Each side of an underwater inspection vehicle has a lower and an upper frame of 6 mm plate, one above the other. This part holds them apart and in one plane.
- Gap between the frames: 140 mm.
- At each joint a splice plate, 150 x 60 mm, lies on the outer face and laps 30 mm over the post. Its M6 holes are in five columns, 30 mm apart, 15 mm from the joint line.
- A 6 mm cable crosses the plane 55 mm from the post's centre line, toward the vehicle's end, about 66 mm above the lower frame.
- Worst load: a sideways shove of 350 N, at which the vehicle tips, 333 mm above the lower frame. Four posts share it.
- Sea water; the metal frame is protected by zincs through its bolted joints.
- 8 a year.

The post must lie flush with the frames under common splice plates, so it is 6 mm plate too. 5052-H32 stands up to sea water, and left bare it conducts through every bolted lap to the zincs. At eight a year a laser-cut profile needs no tooling; tumbling takes off the sharp edges.

The splices want 150 mm of width at top and bottom, but the cable needs a way past in between. That gives an I: two bars 30 mm high, with 6.6 mm holes on their centre lines, and a web 70 mm wide. The web's edge is 35 mm from the centre, so the cable at 55 mm passes freely.

The web is weakest just above the lower bar. Each post takes 87 N with a lever of 303 mm, or 26 N m. On 70 x 6² / 6 = 420 mm³ that is 63 MPa, well below yield. Radii of 15 mm ease the web into the bars. The upper bar runs on by one hole at one end. The profile can be turned over, so one drawing serves all four places.

CAD program (CadQuery, mm):

```python
"""Side post. Its head runs on by one hole toward the vehicle's end."""

import cadquery as cq

PLATE = 6
BAR = 30
POST_H, POST_WEB, POST_R = 140, 70, 15
SPLICE_L = 150
PITCH = 30
CROSS_R = 3
CLEAR = {3: 3.4, 4: 4.5, 5: 5.5, 6: 6.6, 8: 9}  # clearance holes, ISO 273
SIDES = (-1, 1)

row = (POST_H - BAR) / 2
holes = [(k * PITCH, s * row) for k in range(-2, 3) for s in SIDES] + [(3 * PITCH, row)]

head = (
    cq.Workplane("XY")
    .center(PITCH / 2, row)
    .rect(SPLICE_L + PITCH, BAR)
    .extrude(PLATE)
    .edges("|Z")
    .fillet(CROSS_R)
)
recesses = (
    cq.Workplane("XY")
    .rarray(SPLICE_L + POST_WEB, 1, 2, 1)
    .rect(SPLICE_L, POST_H - 2 * BAR)
    .extrude(PLATE)
    .edges("|Z")
    .fillet(POST_R)
)

result = (
    cq.Workplane("XY")
    .rect(SPLICE_L, POST_H)
    .extrude(PLATE)
    .edges("|Z")
    .fillet(CROSS_R)
    .union(head)
    .cut(recesses)
    .faces(">Z")
    .workplane(origin=(0, 0, PLATE))
    .pushPoints(holes)
    .hole(CLEAR[6])
)
```
